A rover's wheel hub is pressed on the square end of its shaft. This part keeps it from working off.

- Hub: flat end face, 40 outside, with a 20 mm square hole whose corners measure about 25 across.
- Shaft: ends 0.5 below that face, with an M8 thread 16 deep in its centre.
- Screw: M8 × 20, countersunk, so that nothing catches on stones.
- The wheel's rim, bore 40.4, must come off over this part without undoing it.
- Load: 690 N outward, when a tyre with 981 N on it slides sideways at a grip of 0.7.
- Exposed to dust, stones and washing.
- Eight a year.

The rim has to pass, so the washer is 39 mm across, a little less than the hub's end. It still bears on a broad ring outside the square's corners. Because the shaft ends 0.5 mm lower, the screw's whole clamp goes into the hub.

The countersink sets the thickness. An M8 head needs about 4.5 mm of cone before it meets the 9 mm hole. At 6 mm there are 1.5 mm of straight bore left below it, and the head lies flush. The M8 × 20 then has 13.5 mm in the shaft's thread. Against its clamp, the 690 N are small.

It is turned from 303 stainless bar, which needs no coating that stones could chip, and countersunk afterwards.

The model, in CadQuery:

```python
"""Hub washer."""

import cadquery as cq

EDGE = 0.5  # lead-in chamfer
CLEAR = {3: 3.4, 4: 4.5, 5: 5.5, 6: 6.6, 8: 9.0}
SUNK_HEAD = 2.24  # ISO 10642, in diameters
RIM_HOLE = 40
HUB_WASHER_T = 6

washer = (
    cq.Workplane("XY")
    .circle((RIM_HOLE - 1) / 2)
    .extrude(HUB_WASHER_T)
    .edges("%CIRCLE")
    .chamfer(EDGE)
    .faces(">Z")
    .workplane(origin=(0, 0, HUB_WASHER_T))
    .cskHole(CLEAR[8], SUNK_HEAD * 8, 90)
)

result = washer
```
